A toy robot's motor drives its gearbox through this pinion. The kit's buyer fits it by hand, without glue.

- Motor shaft: 2.0 mm, plain and round, 10 mm long from the motor's face.
- It drives a 36-tooth face gear at 3.6 to 1, module 0.5, 20° pressure angle, whose axis crosses the shaft's at right angles, 16.5 mm from the motor's face.
- The crown teeth lie 7.0 to 7.9 mm from the motor's face. Their tips stand 2.15 mm from the shaft's axis and their roots 3.35.
- The motor's position may vary by 0.3 mm along the shaft.
- Torque 0.5 mN m in use and 1.96 stalled, at up to 4,400 rpm. It must not slip at stall.
- 40,000 a year.

A ratio of 3.6 to 36 teeth means 10 teeth here. I shift the profile outward by 0.3 module, which thickens the roots. The tip diameter is then 6.3 mm, 0.2 clear of the crown's roots, and the root diameter 4.05.

The crown covers only 0.9 mm, but I make the pinion 5 mm long, flush with the shaft's end. The extra length grips the shaft, and the motor can shift without leaving the mesh.

Holding on a plain shaft is the difficulty. The wall under the teeth is about 1 mm, so I mould it in nylon, which stretches where a brittle plastic would split. The bore is 1.98 mm round with four flats 1.92 apart. If the bore comes out 0.035 large, the round part no longer grips but the flats still do. That is the tolerance I set. A 0.3 mm lead-in at each end starts it on the shaft.

The model, in build123d:

```python
"""Motor pinion. Its end nearer the motor lies on z = 0, 5 mm from the motor's face, and z runs to the shaft's end."""

from math import acos, cos, degrees, pi, radians, sin, tan
from build123d import *

MODULE = 0.5
PRESSURE_ANGLE, SHIFT, BACKLASH = 20, 0.3, 0.08
MOTOR_TEETH = 10
WHEEL_TEETH = 36
MOTOR_PINION_L = 5
HUB_DRAFT = 0.5
LEAD_IN = 0.3
PINION_BORE = 1.92
PINION_RELIEF_D = 1.98  # the pinion is tight all round, and four flats take up the scatter; its hub stretches 1.6 %


def polar(radius, angle):
    return radius * cos(radians(angle)), radius * sin(radians(angle))


def outline(points, plane=Plane.XZ):
    """A closed polygon; on the XZ plane its points are (radius, z) of something round."""
    with BuildSketch(plane) as section:
        with BuildLine():
            Polyline(points, close=True)
        make_face()
    return section.sketch


def half_tooth(teeth, shift, radius):
    """Half the angle that an involute tooth takes up at a radius, in degrees."""
    pressure = radians(PRESSURE_ANGLE)
    here = acos(min(MODULE * teeth / 2 * cos(pressure) / radius, 1))
    thickness = MODULE * (pi / 2 + 2 * shift * tan(pressure)) - BACKLASH / 2
    return degrees(thickness / (MODULE * teeth) + tan(pressure) - pressure - tan(here) + here)


def spur(teeth, shift, z=0):
    """Involute teeth with round roots. A wheel has a tooth on the x axis and a pinion a gap, so that they mesh as they stand."""
    pitch_r, step = MODULE * teeth / 2, 360 / teeth
    base, tip, root = pitch_r * cos(radians(PRESSURE_ANGLE)), pitch_r + MODULE * (1 + shift), pitch_r - MODULE * (1.25 - shift)
    flank = [(r, half_tooth(teeth, shift, r)) for r in (base, (2 * base + tip) / 3, tip)]
    with BuildSketch(Plane.XY.offset(z)) as gear:
        with BuildLine():
            for k in range(teeth):
                at = step * (k if teeth == WHEEL_TEETH else k + 0.5)
                rise, fall = ([polar(r, at + way * half) for r, half in flank] for way in (-1, 1))
                ThreePointArc(rise)
                Line(rise[-1], fall[-1])
                ThreePointArc(fall)
                ThreePointArc(fall[0], polar(root, at + step / 2), polar(base, at + step - flank[0][1]))
        make_face()
    return gear.sketch


def bore(d, low, high, land=None):
    """The section of a bore with a lead-in at each end. Given a land, it would widen from there to its low end; this pinion has none."""
    mouth = [(d / 2 + (high - land - low) * tan(radians(HUB_DRAFT)), low), (d / 2, high - land)] if land else [(d / 2 + LEAD_IN, low), (d / 2, low + LEAD_IN)]
    return outline([(0, low), *mouth, (d / 2, high - LEAD_IN), (d / 2 + LEAD_IN, high), (0, high)])


with BuildPart() as pinion:
    extrude(spur(MOTOR_TEETH, SHIFT), MOTOR_PINION_L)
    revolve(bore(PINION_BORE, 0, MOTOR_PINION_L), mode=Mode.SUBTRACT)
    with BuildSketch():
        Circle(PINION_RELIEF_D / 2)
        Rectangle(PINION_BORE, PINION_BORE, mode=Mode.INTERSECT)
    extrude(amount=MOTOR_PINION_L, mode=Mode.SUBTRACT)

result = pinion.part
```
